Please design the removable floor of a small centrifugal pump chamber. Owners take it out by hand to rinse the rotor. 100,000 a year, under water, 0.06 bar inside.

Heights are from the chamber's roof, on the rotor's axis, downward negative. The chamber's bore is 22 mm across at −8.5 and widens downward by 0.8° a side. An O-ring, 19.5 × 1.5 mm, seals at −10.7. The housing has a seat at −14 and two opposite hooks below it, each with a slot 1.7 mm high and 60° long. The opening inside the hooks is 23 mm across. A ledge covers the first 22° of the slot, next to an end post. Stay inside radius 13.

The 20 mm impeller ends at −7.5, its 8 mm hub at −8.3. Water must reach it from below through the middle. A rubber bush for the shaft, 7 mm over its ribs and 6 mm long, stands with its foot at −17. Foam begins at −21.5 and must not block the inlet.

A plug that seals on its side needs no clamping force. The pressure acts on the ring round the open eye and pushes the plug out with only about 250 mm² × 0.006 N/mm² = 1.5 N, so a bayonet is enough. Two lugs, 60° long and 1.6 mm thick, pass the 22° ledges and lock in a 25° turn against the posts.

The O-ring's groove leaves 1.2 mm for the 1.5 mm cord, a 20% squeeze. The plug itself has 0.15 mm of play.

Water enters through a 13 mm eye. Below it, three fins 1.6 mm thick carry the hub with the bush's 6.5 mm pocket. The fins run down to the foam and hold it off the eye.

Two curved finger grips with beaded edges stand beside the fins. The 15 mm gap between them lets water in.

ABS is stiff enough and moulds cheaply. Two slides form the groove and the beads, which therefore open to the sides.

CAD program (CadQuery, mm):

```python
"""Impeller cover. Floor of the pump chamber: a plug with an O-ring, two bayonet lugs and two beaded grips; z = 0 is the chamber's roof."""

from math import cos, radians, sin, tan
import cadquery as cq

DEPTH = 31
CANISTER_H = 108
WALL, RIB_T, DRAFT, PLAY, RUN = 1.6, 1.1, 0.8, 0.15, 0.2
ORING_GAP = 1.2
GROOVE_W = 2
LEAD_IN = 0.4
CHAMBER_R, CHAMBER_H, SEAT_R, SEAT_Z = 10.9, 8.5, 13, -14
BAYONET_AT = 75
SPONGE_Z, SPONGE_H = 4, 82.5
SHAFT_Z = -16
BUSH_H = 6
BUSH_FLOOR = 1
BUSH_SEAT_D = 6.5
BUSH_PROUD = 0.6
EYE_D, FINS, FIN_R, COVER_BORE_R, LUG_ANGLE = 13, 3, 9.6, 8.6, 60
GRIP_R, GRIP_BEAD, GRIP_GAP, GRIP_AT = 10.2, 1, 15, 120
COVER_RING_Z = -10.7
SLOPE = tan(radians(DRAFT))
LUG_Z, GRIP_Z = SEAT_Z - WALL, SPONGE_Z + SPONGE_H - CANISTER_H
BUSH_Z = SHAFT_Z - BUSH_FLOOR


def level(z):
    return cq.Workplane("XY", origin=(0, 0, z))


def sector(z, radii, start, angle):
    """Part of a ring, anticlockwise from start."""
    def at(r, turn):
        a = radians(start + turn)
        return r * cos(a), r * sin(a)

    inner, outer = radii
    return (
        level(z)
        .moveTo(*at(inner, 0))
        .lineTo(*at(outer, 0))
        .threePointArc(at(outer, angle / 2), at(outer, angle))
        .lineTo(*at(inner, angle))
        .threePointArc(at(inner, angle / 2), at(inner, 0))
        .close()
    )


def chamber_r(z):
    return CHAMBER_R - z * SLOPE


def grip_gap():
    """The room between the cover's two finger grips, through which the water comes."""
    top = GRIP_GAP / 2
    bottom = top + (LUG_Z - GRIP_Z) * SLOPE
    return (
        cq.Workplane("XZ")
        .polyline([(-top, LUG_Z), (-bottom, GRIP_Z), (bottom, GRIP_Z), (top, LUG_Z)])
        .close()
        .extrude(DEPTH / 2, both=True)
    )


def fin():
    length, middle = FIN_R - BUSH_SEAT_D / 2, (FIN_R + BUSH_SEAT_D / 2) / 2
    narrowing = 2 * (under - GRIP_Z) * SLOPE
    return (
        level(under)
        .moveTo(middle, 0)
        .rect(length, WALL)
        .workplane(offset=GRIP_Z - under)
        .moveTo(middle, 0)
        .rect(length - narrowing, WALL - narrowing)
        .loft(ruled=True)
    )


plug, under, hub_top = chamber_r(-CHAMBER_H) - PLAY, -CHAMBER_H - WALL, BUSH_Z + BUSH_H - BUSH_PROUD
bead, bead_top = GRIP_R + GRIP_BEAD, GRIP_Z + GRIP_BEAD
groove_r = chamber_r(COVER_RING_Z) - ORING_GAP
cover = (
    cq.Workplane("XZ")
    .polyline([
        (0, under), (COVER_BORE_R, under), (COVER_BORE_R + (under - GRIP_Z) * SLOPE, GRIP_Z), (bead, GRIP_Z), (bead, bead_top),
        (GRIP_R, bead_top + GRIP_BEAD / 2), (GRIP_R, LUG_Z), (bead, LUG_Z), (bead, SEAT_Z), (plug, SEAT_Z),
        (plug, COVER_RING_Z - GROOVE_W / 2), (groove_r, COVER_RING_Z - GROOVE_W / 2),
        (groove_r, COVER_RING_Z + GROOVE_W / 2), (plug, COVER_RING_Z + GROOVE_W / 2),
        (plug, -CHAMBER_H - LEAD_IN), (plug - LEAD_IN, -CHAMBER_H), (0, -CHAMBER_H),
    ])
    .close()
    .revolve(360, (0, 0, 0), (0, 1, 0))
    .cut(grip_gap())
)
for side in (0, 180):
    lug = sector(SEAT_Z, (GRIP_R, SEAT_R - RUN), side + BAYONET_AT - GRIP_AT, LUG_ANGLE)
    cover = cover.union(lug.extrude(LUG_Z - SEAT_Z))

# fins carry the hub, back the grips and keep the sponge off the eye
for i in range(FINS):
    cover = cover.union(fin().rotate((0, 0, 0), (0, 0, 1), 270 + i * 360 / FINS))
cover = cover.cut(level(hub_top).circle(EYE_D / 2).extrude(CHAMBER_H))

hub_r, hub_bottom = BUSH_SEAT_D / 2 + RIB_T, BUSH_Z - RIB_T
hub = (
    cq.Workplane("XZ")
    .polyline([(0, hub_top), (hub_r, hub_top), (hub_r - (hub_top - hub_bottom) * SLOPE, hub_bottom), (0, hub_bottom)])
    .close()
    .revolve(360, (0, 0, 0), (0, 1, 0))
)
cover = cover.union(hub).cut(level(BUSH_Z).circle(BUSH_SEAT_D / 2).extrude(BUSH_H))

result = cover
```
